The door of a bench cabinet has no handle. Fingers reach into its free edge and pull it open, and this part lines the space that they enter. From the door's front face, the side skin has an opening 110 mm high that begins 11 mm back and runs to an inner plate at 26.8 mm. The skin is 1.2 mm painted steel, and its front corner has an outside radius of 15 mm. From the side face inwards, screws and nuts of a catch begin at 32.8 mm. Opening takes up to 40 N, and a knock may bring 60 N. Gloves may be wet, and no edge may cut them. 300 a year.

The part lies inside a painted steel door, so it is 1.2 mm steel too, bent from a laser-cut blank, welded in and coated with the door.

It is an open tray with a floor, an inner wall and two end walls. The fingers hook behind the floor, whose rear face lies 11 mm from the door's front, level with the opening's edge. That leaves 15.8 mm to the inner plate for the fingers. They can go 20 mm in from the side face, and the inner wall then ends 11.6 mm before the catch's nuts.

Even if the inner wall alone held the floor, a 60 N knock at its edge would give 60 x 20 / (110 x 1.2² / 6) = 45 MPa, well within this steel.

The floor's outer edge is cut straight and stops a few tenths short of the skin, to leave room for the weld. The end walls reach the skin.

No edge may cut, yet the fingers pull across this weld and the opening's edge, and their tips reach the open reliefs in the tray's inner corners. Left as welded and laser-cut, these would be rough and square. So the weld is ground flush with the floor, from behind, before the inner plate closes the door. The blank's edges that meet in the inner corners are rounded to 0.5 mm on the fingers' side while it is still flat and they are easy to reach.

The opening's other edges belong to the door's skin and inner plate. The skin's designer is asked to have the opening's outer edges rounded to 0.5 mm, after the grinding and before coating, and the inner plate's designer to have both edges of the plate rounded likewise along the opening.

The part in FreeCAD (millimetres):

```python
"""Door grip. Lines the recess; the fingers pull on its floor.

The door's front face is at Y = -30 and its side face at X = 190. +Y points to the rear and +Z up;
the opening's mid-height is at Z = 240.
"""

import FreeCAD as App
import Part
from FreeCAD import Vector

T = 1.2
X, FRONT, BACK, CORNER = 190, -30, 380, 15
TOP = 700
GAP = 2
CATCH_Z = 240
RECESS_L, RECESS_Y, RECESS_DEPTH = 110, -19, 20  # for the fingers, in the door's free edge


def span(half, middle=0):
    return middle - half, middle + half


def block(x, y, z):
    size = [abs(b - a) for a, b in (x, y, z)]
    return Part.makeBox(*size, Vector(min(x), min(y), min(z)))


def folded(x, y, h, t=T, r=T):
    """A bent strip of sheet, 2 x wide over its upturned walls, 2 y long and h high."""

    def trough(half, bottom, radius):
        s = block(span(half), span(y), (bottom, h))
        bends = [
            e for e in s.Edges
            if abs(e.CenterOfMass.z - bottom) < 1e-6 and abs(e.CenterOfMass.y) < 1e-6
        ]
        return s.makeFillet(radius, bends)

    return trough(x, 0, r + t).cut(trough(x - t, t, r))


def pan(x, y, h):
    """An open box of 2 x by 2 y, with relieved corners and its end walls lapped over its sides."""
    sides = folded(x, y - 3 * T, h)
    ends = folded(y, x - 3 * T, h)
    ends.rotate(Vector(0, 0, 0), Vector(0, 0, 1), 90)
    walls = []
    for s in (-1, 1):
        walls.append(block(span(x), (s * y, s * (y - T)), (3 * T, h)))
        walls.append(block((s * x, s * (x - T)), span(y - T - 0.2), (3 * T, h)))
    return sides.multiFuse([ends] + walls).removeSplitter()


def inside_of_shell():
    s = block(span(X - T), (FRONT + T, BACK - T), (0, TOP))
    corners = [e for e in s.Edges if abs(e.CenterOfMass.z - TOP / 2) < 1e-6]
    return s.makeFillet(CORNER - T, corners)


# not drawn: the blank's edges in the inner corners are rounded to 0.5 on the fingers' side before bending
grip = pan(RECESS_DEPTH + T, RECESS_L / 2 + T, -GAP - RECESS_Y)
# the pan opens towards +Y
grip.Placement = App.Placement(
    Vector(X, RECESS_Y - T, CATCH_Z), App.Rotation(Vector(1, 0, 0), -90)
)
grip = grip.common(inside_of_shell())
grip = grip.cut(block((X - 2 * T, X), span(T, RECESS_Y), span(RECESS_L, CATCH_Z)))  # room for the weld, which is ground flush

result = grip.removeSplitter()
Part.show(result)
```
